Crews bolt their 400 V cables to a DIN 43675 flag: a flat 60 mm wide with two 14 mm holes, offset from each other by 26 mm both across and in height. Please design the terminal that offers this flat on top of a transformer bushing.

It mounts on a copper stem with an M30 x 2 thread that ends 244 mm above the cover. The bushing's own nut fills the stem up to 128 mm. The flat must end up parallel to the row of stems, wherever the thread starts, stay there when cables tug at it, and come off again for repair.

Current is 909 A continuous and 16.5 kA for 2 s in a short circuit. Stems stand 157 mm apart and need 90 mm of air between bare metal, so keep within 67 mm along the row. It stands bare in the weather, at -25 to 40 °C. There are four on each transformer, 2,000 a year.

Screwed on and then pinched, the flag can be locked at any angle. A 2 mm slit opens the barrel, and two M10 bolts close it on the thread. One cheek has clearance holes, the other 11.5 mm of thread, so no nuts are needed.

The barrel is 62 high, 61 on average after draft, and gives a contact surface of about (π x 30 - 2) x 61 = 5,600 mm². The palm is 60 x 10. Its holes lie at different heights, so a level cut meets only one: (60 - 14) x 10 = 460 mm², or 2.0 A/mm² at 909 A. Heating in a short circuit is to be tested.

It is brass, drop-forged, since 2,000 a year pay for a small die. The die parts on the middle plane, with 3° of draft to both sides. The palm is milled on both faces, because cable lugs need a flat seat, and below the holes it narrows along a cone into the barrel.

The part in CadQuery (millimetres):

```python
"""Flag. Screwed on the stem and pinched by two bolts across its slit.

z runs up the stem's axis from the flag's underside, which lies 182 above the cover, so that the barrel ends flush with the stem.
"""

import cadquery as cq

SIDES = (-1, 1)
CLEAR = {3: 3.4, 5: 5.5, 6: 6.6, 8: 9, 10: 11, 12: 13.5, 16: 17.5, 30: 31}
LV_STEM_D = 30
FLAG_BODY_W = 41
FLAG_BODY_H = 62
FLAG_NOSE = 41
FLAG_NOSE_R = 9
FLAG_EDGE_R = 2.5
PALM_W, PALM_TOP, PALM_Y, PALM_T, PALM_HOLE, PALM_HOLE_Z, PALM_STAGGER = 60, 136, 18, 10, 14, 103, 26
PALM_FOOT, PALM_STOCK, FORGING_DRAFT = 65, 2.5, 3  # the palm is milled on both sides, in front down to its foot
FLAG_HEEL = [(21.5, 0), (41, 68)]  # the cone in which the palm grows out of the barrel
FLAG_GAP = 18
FLAG_GAP_Y = -20
FLAG_GAP_R = 2
FLAG_SLIT = 2
PINCH_Y = -28
PINCH_ZS = (15, 47)
PALM_HOLES = [(side * PALM_STAGGER / 2, PALM_HOLE_Z + side * PALM_STAGGER / 2) for side in SIDES]


def flag_forging():
    """Parted on x = 0, with draft to both sides."""
    front, back = PALM_Y - PALM_STOCK, PALM_Y + PALM_T + PALM_STOCK
    side = [(-FLAG_NOSE, 0), (back - PALM_T / 2, 0), (back - PALM_T / 2, FLAG_BODY_H), (-FLAG_NOSE, FLAG_BODY_H)]
    palm = [(front, FLAG_NOSE_R), (back, FLAG_NOSE_R), (back, PALM_TOP), (front, PALM_TOP)]
    barrel = (
        cq.Workplane("YZ")
        .placeSketch(cq.Sketch().polygon([*side, side[0]]).vertices("<X").fillet(FLAG_NOSE_R))
        .extrude(FLAG_BODY_W / 2, taper=FORGING_DRAFT)
        .faces(">X").edges().fillet(FLAG_EDGE_R)
    )
    blade = (
        cq.Workplane("YZ")
        .polyline(palm).close()
        .extrude(PALM_W / 2, taper=FORGING_DRAFT)
        .faces(">X").edges(">Z").fillet(FLAG_EDGE_R)
    )
    heel = (
        cq.Workplane("XZ")
        .polyline([*FLAG_HEEL, (PALM_W, FLAG_HEEL[1][1]), (PALM_W, 0)]).close()
        .revolve(90, (0, 0, 0), (0, 1, 0))
    )
    return (
        barrel.union(blade)
        .edges(cq.selectors.NearestToPointSelector((FLAG_BODY_W / 4, front, FLAG_BODY_H)))
        .fillet(FLAG_GAP_R)
        .cut(heel)
        .mirror("YZ", union=True)
    )


flag = flag_forging()
for y, z in ((PALM_Y - PALM_T / 2, PALM_FOOT), (PALM_Y + PALM_T * 3 / 2, 0)):
    flag = flag.cut(
        cq.Workplane("XY", origin=(0, y, z)).box(PALM_W, PALM_T, PALM_TOP, centered=(True, True, False))
    )

bore = cq.Workplane("XY").circle(LV_STEM_D / 2).extrude(PALM_FOOT)
slit = cq.Workplane("XY", origin=(0, -FLAG_NOSE / 2, 0)).rect(FLAG_SLIT, FLAG_NOSE).extrude(PALM_FOOT)
gap = (
    cq.Workplane("XY", origin=(0, FLAG_GAP_Y - FLAG_NOSE / 2, 0))
    .rect(FLAG_GAP, FLAG_NOSE)
    .extrude(PALM_FOOT)
    .edges("|Z").fillet(FLAG_GAP_R)
)
flag = flag.cut(bore).cut(slit).cut(gap)

flag = flag.cut(cq.Workplane("XZ").pushPoints(PALM_HOLES).circle(PALM_HOLE / 2).extrude(-PALM_Y - PALM_T))
pinch = [(PINCH_Y, z) for z in PINCH_ZS]
flag = flag.cut(cq.Workplane("YZ").pushPoints(pinch).circle(CLEAR[10] / 2).extrude(FLAG_BODY_W / 2))
flag = flag.cut(cq.Workplane("YZ").pushPoints(pinch).circle(10 / 2).extrude(-FLAG_BODY_W / 2))

result = flag
```
